When a carriage runs fast, shock absorbers at both ends of its travel stop it. Design the piece on the carriage that meets them.

Depth is measured from the carriage's back face, height from the rail's centreline.

- The back face has a groove across the stroke, 12.04 mm wide and 2.2 deep, and blind M5 threads 22.5 to each side of it at height -25, 8.3 deep. The carriage's edge is at height -31.5.
- Absorber axis: depth 20, height -30, along the stroke. Each has a stop nut 19 across flats, beside which everything but the struck part must pass.
- Blow: up to 2.2 kN, from either side.
- Runner blocks reach down to height -17. From depth 23 on, the barrel reaches to -18. Stay above height -40.
- 1,000 a year.

The nut's corners reach 11 mm from the absorber's axis, so everything except the nose must stay within 9 mm of the carriage. That gives a tee: a flat foot 58 mm long and 7 mm thick, and a nose 12 mm wide that reaches 26 mm back. The M5 heads are sunk 4 mm and stand 1 mm proud, which leaves about 1 mm to the nut.

It is milled from 6061 flat bar. The piece is 16 mm high, so bending at the foot is 2,200 x 13/384 = 74 MPa, and 3.2 mm radii ease the corners.

Screws alone would have to hold the blow by friction. A tenon as wide as the nose and 2 mm high sits in the groove instead. It bears over 12.5 mm of carriage, at about 100 MPa. The two screws only keep the foot from tipping.

The part in CadQuery (millimetres):

```python
"""Striker."""

import cadquery as cq

LEAD = 0.3  # lead-in at holes, and broken edges
CLEAR = {2.5: 2.9, 3: 3.4, 4: 4.5, 5: 5.5, 6: 6.6}
LOAD_Z = 25
STRIKER_L, STRIKER_T, STRIKER_NOSE, STRIKER_H, STRIKER_R = 58, 7, 12, 26, 3.2  # foot and screw heads clear an absorber's stop nut of 19 across flats
STRIKER_Z = (-35, -19)
TENON_H = 2
STRIKER_X = 22.5
STRIKER_SINK_D = 9.5
STRIKER_SINK = 4


def mirrored(points):
    """The half outline of (u, v) points, and its image about u = 0."""
    return [*points, *[(-u, v) for u, v in reversed(points)]]


striker = (
    cq.Workplane("XY", origin=(0, 0, STRIKER_Z[0]))
    .polyline(mirrored([
        (STRIKER_NOSE / 2, -TENON_H),
        (STRIKER_NOSE / 2, 0),  # the seats on both sides of the tenon
        (STRIKER_L / 2, 0),
        (STRIKER_L / 2, STRIKER_T),
        (STRIKER_NOSE / 2, STRIKER_T),
        (STRIKER_NOSE / 2, STRIKER_H),
    ]))
    .close()
    .extrude(STRIKER_Z[1] - STRIKER_Z[0])
)
striker = (
    striker.edges("|Z")
    .filter(lambda e: abs(e.Center().x) < STRIKER_NOSE and STRIKER_T / 2 < e.Center().y < STRIKER_H - LEAD)
    .fillet(STRIKER_R)
)
striker = striker.edges("|Z and <Y").chamfer(LEAD)
striker = (
    striker.copyWorkplane(cq.Workplane("ZX", origin=(0, STRIKER_T, -LOAD_Z)))
    .pushPoints([(0, s * STRIKER_X) for s in (1, -1)])
    .cboreHole(CLEAR[5], STRIKER_SINK_D, STRIKER_SINK, STRIKER_T)
)

result = striker
```
